A small roller conveyor brings cartons to a robot and stands on four of these.

Heights from the floor:

- The conveyor's side plates are 340 mm apart inside and reach down to 409 mm or lower, on one side of the bend to 429 mm. The leg is welded to the inner face of a side plate.
- Rollers above it come down to 454 mm.
- A 12 mm end plate with a screwed foot is welded underneath; its top is at 90 mm.
- A cross tube joins each pair of legs at 300 mm.

Loads: 800 N down when someone leans on the conveyor, and 125 N sideways, 562 mm above the floor, if the carton pusher jams. Even one leg alone should bear that push.

Floors are mopped. 1,600 a year.

Sideways load sets the section. If one leg took the whole 125 N, the moment at its lower end would be 125 × 472 = 59 N m. In a 40 × 40 × 2 mm square tube that is about 17 N/mm². The 800 N of weight adds under 3 N/mm².

The length is 360 mm, from the end plate at 90 mm up to 450 mm. That leaves 4 mm under the lowest roller and at least 21 mm of overlap with the side plates for welding.

Square tube gives flat faces to the side plate and to the cross tube, so neither needs a shaped end. Stainless 304 tube is sawn square to length, with no holes: end plate, side plate and cross tube are welded to it.

The part in CadQuery (millimetres):

```python
"""Leg. z = 0 is its lower end, 90 mm above the floor."""

import cadquery as cq

LEG = 40
LEG_WALL = 2
LEG_CORNER = 4
LEG_LEVELS = (90, 450)


def square_tube(size, wall, corner, length):
    """Along z from 0."""
    bore = size - 2 * wall
    outside = cq.Workplane("XY").rect(size, size).extrude(length).edges("|Z").fillet(corner)
    inside = cq.Workplane("XY").rect(bore, bore).extrude(length).edges("|Z").fillet(corner - wall)
    return outside.cut(inside)


LEG_LENGTH = LEG_LEVELS[1] - LEG_LEVELS[0]


def make_leg_tube(length):
    return square_tube(LEG, LEG_WALL, LEG_CORNER, length)


result = make_leg_tube(LEG_LENGTH)
```
